Two upright guide plates close on a queue of printed cartons to hold it still while the row ahead is pushed away. This pad lines the downstream end of one plate's inner face, which is 263 mm long and 155 mm high with its lower edge 35 mm above the conveyor. Shut against their stops, the bare plates stand 78 mm apart. An air cylinder shuts each plate with 247 N. The pad is glued to its plate. The cartons are 70 mm wide, 50 mm long and 95 mm high, weigh up to 0.3 kg, and the first one reaches 6 mm past the plate's end. A thin slippery liner covers most of the rest of the face and can end wherever the pad begins. Print must not be marked. The need is 40 pads a year.

With the plates shut there is (78 − 70)/2 = 4 mm beside the carton on each side. A pad 6 mm thick fills that and is squeezed by 2 mm, a third of its thickness. Because the plates land on their own stops, this squeeze alone sets the grip, however much force the drive has to spare. Soft closed-cell foam suits it: it spreads the pressure over the print and doesn't soak up cleaning liquid.

I make it 80 mm long and as high as the plate, 155 mm. It then covers 44 mm of the first carton and 36 mm of the second, over 60 mm of their height. The cylinder must squeeze those 80 × 60 = 4800 mm² of foam to bring the plate to its stop, and stalls if the foam pushes back with more than 247/4800 = 0.05 N/mm². So the foam must be a grade that takes no more than 0.03 N/mm² at a third squeeze: that needs 144 N and leaves 103 N for friction. Corners have a 2 mm radius. It is a plain rectangle laser-cut from sheet, since 40 a year don't pay for a cutting die. The grip on real cartons is still to be tested.

CAD program (CadQuery, mm):

```python
"""Grip pad."""

import cadquery as cq

GUIDE = (62, 77), (-133, 130), (850, 1005)
(x0, x1), (y0, y1), (z0, z1) = GUIDE
GRIP = (x0 - 6, x0), (50, y1), (z0, z1)  # shut, the foam pads stand 66 apart and hold the first waiting carton

dx, dy, dz = (high - low for low, high in GRIP)
corner = 2

# The piece's origin is its middle.
result = cq.Workplane("XY").box(dx, dy, dz).edges("|X").fillet(corner)
```
